- Locks a robot's slide-out bin; a finger presses it down and pulls the bin out by it.
- Datum: robot's centre on the floor, +x to the tail, the way the bin comes out.
- It sits in a cup in the bin's top: x from 145.9, y ±13.25, floor at z 44.8, open above and at the tail, where the body's radius is 166.5.
- The cup's floor is 1.8 thick, with a 6 mm hole at x 157. A spring of 6.8 inside diameter stands round the hole and is 8.2 long at rest.
- The robot's fixed keeper rib hangs down to z 69, x 149.4 to 152. The shell's tail wall, x 164.6 to 166.6, ends at z 69 too, and the hook passes under both. The bin must click in by itself.
- Press travel 3 mm, stopped both ways.
- Holds 30 N toward the tail.
- Dust; 100,000 a year.

The latch slides on every use, so it is moulded in acetal, which runs dry on other plastics. A 2 mm plate at z 53 to 55 is the finger pad; a 1.5 mm ridge along its outer edge gives something to pull.

The hook, 25.8 mm wide and 3.1 mm thick, rises to z 70.7. It overlaps the keeper by 1.7 mm, so 3 mm of travel frees it. A 45° chamfer across its leading edge presses it down as the bin goes in. Under 30 N its root sees 30 x 14.9 / 41 mm³ = 11 MPa, and the pad between its two notches 30 x 15.9 / 14.3 mm³ = 33 MPa, about half of what acetal bears before it yields.

The chamfer starts at z 68.5, and the tail wall and the keeper reach down to z 69, so they meet the slope. A hook up to z 71.5 would overlap by 2.5 mm, but its chamfer would start at z 69.3: 0.3 mm of upright face would butt against them, and the bin would not click in.

With nothing behind it, the hook would also tilt and jam. At a friction of 0.2, each newton that presses it down comes with 1.5 N toward the tail, 25 mm above a hole only 1.8 mm deep; the down force's own lever is 10 mm the other way. The hole's edges take (1.5 x 25 - 10) / 1.8 = 15 N each, and their friction, 6 N, outweighs the 1 N. So the cup's designer is asked for an upright rib on each side wall, 2 mm proud, from floor to rim; it is x 149.5 to 151 at the floor and thins upward with its draft. The hook is as wide as the pad, so that the ribs back it to just below the push. They take the 1.5 N and rub with only 0.3 N, so the latch goes down. The pad and legs are notched to pass them. In a cup without these ribs the latch jams.

A 5.8 mm stem guides it in the hole and centres the spring. It ends level with the cup's underside. A flanged screw in its end is the upper stop and also covers the hole against dust. Two side legs end 3 mm above the cup's floor and are the lower stop, so the spring is never crushed.

The part in build123d (millimetres):

```python
"""Bin latch. Its pad is clear for a finger, with a ridge to pull by. The screw under its stem is the stop, and shuts the cup's hole."""

import math
from build123d import *

WALL = 2.0
THIN = 1.8
DRAFT = 0.6
SHELL_DRAFT = 0.5
LEAD_IN = 0.4
SMALL, LARGE = 2.2, 2.9  # thread-forming screws
PILOT = {SMALL: 1.75, LARGE: 2.3}
BIN_R = 166.5
BAY_TOP = 69
LATCH_X, LATCH_Y, LATCH_FLOOR, LATCH_Z, LATCH_POST_X, LATCH_TRAVEL = 146.2, 12.9, 44.8, 55, 157, 3
SIDES = (-1, 1)  # left, right


def rect(x0, x1, y0, y1, r=0):
    with BuildSketch(mode=Mode.PRIVATE) as sketch:
        with Locations(((x0 + x1) / 2, (y0 + y1) / 2)):
            RectangleRounded(abs(x1 - x0), abs(y1 - y0), r) if r else Rectangle(abs(x1 - x0), abs(y1 - y0))
    return sketch.face()


def disc(d, at=(0, 0), bore=0):
    with BuildSketch(mode=Mode.PRIVATE) as sketch:
        with Locations(tuple(at)):
            Circle(d / 2)
            if bore:
                Circle(bore / 2, mode=Mode.SUBTRACT)
    return sketch.face()


def discs(d, points, bore=0):
    return [disc(d, at, bore) for at in points]


def outline(corners):
    """A polygon; a third number rounds its corner."""
    face = Face(Wire.make_polygon([c[:2] for c in corners]))
    for x, y, r in (c for c in corners if len(c) > 2):
        face = face.fillet_2d(r, [face.vertices().sort_by_distance((x, y, 0))[0]])
    return face if face.normal_at().Z > 0 else -face


def common(a, b):
    return a.intersect(b).faces()[0]


def prism(face, start, end, draft=DRAFT, plane=Plane.XY):
    """The face drawn along the plane's normal from start to end, narrowing by the draft on its way."""
    solid = Solid.extrude(face.moved(Pos(0, 0, start)), (0, 0, end - start))
    if draft:
        walls = [f for f in solid.faces() if abs(f.normal_at().Z) < 0.01]
        solid = solid.draft(walls, Plane((0, 0, start), z_dir=(0, 0, end - start)), draft)
    return solid.moved(plane.location)


def pad(faces, start, end, draft=DRAFT, plane=Plane.XY, mode=Mode.ADD):
    """Extrudes sketches from their root, with draft."""
    add([prism(f, start, end, draft, plane) for f in (faces if isinstance(faces, list) else [faces])], mode=mode)


def pocket(faces, mouth, bottom, draft=DRAFT, plane=Plane.XY):
    pad(faces, mouth, bottom, draft, plane, Mode.SUBTRACT)


def plate(faces, start, end, plane=Plane.XY):
    pad(faces, start, end, 0, plane)


def pierce(faces, start, end, plane=Plane.XY):
    pocket(faces, start, end, 0, plane)


def lead_ins(d, points, z, into):
    """Chamfers the mouths of holes; into: 1 if they run up from z, -1 if down."""
    add([Solid.make_cone(d / 2 + LEAD_IN, d / 2 - 0.1, LEAD_IN + 0.1, Plane((*at, z), z_dir=(0, 0, into))) for at in points], mode=Mode.SUBTRACT)


def pilots(points, mouth, bottom, screw):
    pocket(discs(PILOT[screw], points), mouth, bottom, SHELL_DRAFT)
    lead_ins(PILOT[screw], points, mouth, math.copysign(1, bottom - mouth))


ALONG_Y = Plane.XZ

z, top = LATCH_Z - WALL, BAY_TOP + 1.7  # so low that the lead-in starts under the keeper
with BuildPart() as part:
    plate(common(disc(2 * (BIN_R - 0.6)), rect(LATCH_X, 180, -LATCH_Y, LATCH_Y)), z, LATCH_Z)
    pad([rect(LATCH_X, 162, s * (LATCH_Y - 1.6), s * LATCH_Y) for s in SIDES], z, LATCH_FLOOR + LATCH_TRAVEL)
    pierce([rect(LATCH_X + 3.1, LATCH_X + 5.2, s * (LATCH_Y - 2.2), s * (LATCH_Y + 1)) for s in SIDES], LATCH_FLOOR, LATCH_Z + 1)  # pass the cup's ribs, which back the hook
    pad(rect(LATCH_X, LATCH_X + 3.1, -LATCH_Y, LATCH_Y), LATCH_Z, top)
    pierce(outline([(LATCH_X - 0.5, top - 2.9), (LATCH_X + 2.4, top + 0.1), (LATCH_X - 0.5, top + 0.1)]), -LATCH_Y - 1, LATCH_Y + 1, ALONG_Y)  # lead-in
    pad(common(disc(2 * (BIN_R - 0.6), bore=2 * (BIN_R - 2.2)), rect(LATCH_X, 180, -10, 10)), LATCH_Z, LATCH_Z + 1.5)
    pad(disc(5.8, (LATCH_POST_X, 0)), z, LATCH_FLOOR - THIN)
    pilots([(LATCH_POST_X, 0)], LATCH_FLOOR - THIN, z, LARGE)

result = part.part
```
